This is the turning middle of an instrument bar on an underwater vehicle, 292 mm long between its two end journals, and clamps and band clips for 25 mm tube hold a sonar and two cameras on it. Measure from the port end. There a tolerance ring of 22 mm outside diameter drives it, lying 11.5 to 27.5 mm deep, and slips at 4 N m. At the other end a 21.9 mm plug enters 29.5 mm and is held by an M4 cross bolt at 270.5, which lies level, fore and aft. The sonar's clamp has a 6 mm dowel that enters from below at 100.5, its top leaning 2° toward the bow. This clamp covers the tube from 88 to 113, and the cameras' mounts cover it from 181 to 206 and from 234.5 to 290.5. The last is a strip under the tube with a band round each end, and leaves the cross bolt free. The load is under 4 kg in air. The bar floods on each dive and must drain on deck. Fifteen are built each year.

Strength hardly matters here: 40 N at mid-span gives 2.9 N m on 770 mm³, or 4 MPa. The ends decide the wall. Both need a true 22 mm bore, above all the port one, where the tolerance ring's slip torque depends on the fit. A 25 x 1.5 tube already has a 22 mm bore, with nothing left to ream. I therefore saw a 25 x 2 tube of 316 to length and ream each end to 22 mm, 31 mm deep, which leaves 1.5 mm of wall. A small chamfer leads the parts in.

A 4.1 mm hole through both walls takes the cross bolt. The sonar's dowel gets a 6.1 mm hole in the lower wall only, so the upper wall keeps it from working out. Two 4 mm holes through both walls, 34.5 and 222.5 mm from the port end, let water in and air out, and drain the tube on deck.

CAD program (CadQuery, mm):

```python
"""Tilt tube, turned as on the vehicle at zero tilt: x points to port, -y to the bow, z up. Its axis is the x axis, and the port end is at x = 117.5."""

import math
import cadquery as cq

TUBE_D = 25
TUBE_R = TUBE_D / 2
DRAIN_D = 4
PORT_SEAM_X, STARBOARD_SEAM_X = 120, -177  # the middle of the bow bar turns between these
TILT_FLANGE = 2
SPINDLE_PLUG = -32
SPINDLE_BOLT = -24
TILT_WALL, SPINDLE_SEAT_D, SPINDLE_SEAT_L = 2, 22, 31  # the tilt tube's reamed ends
SONAR = (17, 141, 2)
KEY_D = 6

TILT_TUBE = (STARBOARD_SEAM_X + TILT_FLANGE + 0.5, PORT_SEAM_X - TILT_FLANGE - 0.5)
TILT_DRAINS = [(x, 0) for x in (PORT_SEAM_X + SPINDLE_PLUG - 5, STARBOARD_SEAM_X - SPINDLE_PLUG + 40)]
SONAR_TILT = math.radians(SONAR[2])
SONAR_DOWN = (0, math.sin(SONAR_TILT), -math.cos(SONAR_TILT))


def make_tilt_tube():
    start, end = TILT_TUBE
    bore_r = TUBE_R - TILT_WALL
    seat_r = SPINDLE_SEAT_D / 2
    seat_end = SPINDLE_SEAT_L + 0.6 * (seat_r - bore_r)  # the seat's conical foot meets the bore here

    tube = (
        cq.Workplane("XY")
        .polyline([
            (start, TUBE_R),
            (start, seat_r + 0.5),
            (start + 0.5, seat_r),
            (start + SPINDLE_SEAT_L, seat_r),
            (start + seat_end, bore_r),
            (end - seat_end, bore_r),
            (end - SPINDLE_SEAT_L, seat_r),
            (end - 0.5, seat_r),
            (end, seat_r + 0.5),
            (end, TUBE_R),
        ])
        .close()
        .revolve(360, (0, 0, 0), (1, 0, 0))
    )

    bolt_hole = (
        cq.Workplane("XZ", origin=(STARBOARD_SEAM_X - SPINDLE_BOLT, 0, 0))
        .circle(4.1 / 2)
        .extrude(TUBE_D, both=True)
    )
    # the key hole goes through the lower wall only
    key_hole = (
        cq.Workplane(cq.Plane(origin=(SONAR[0], 0, 0), xDir=(1, 0, 0), normal=SONAR_DOWN))
        .circle((KEY_D + 0.1) / 2)
        .extrude(TUBE_D)
    )
    drains = (
        cq.Workplane("XY")
        .pushPoints(TILT_DRAINS)
        .circle(DRAIN_D / 2)
        .extrude(TUBE_D, both=True)
    )
    return tube.cut(bolt_hole).cut(key_hole).cut(drains)


result = make_tilt_tube()
```
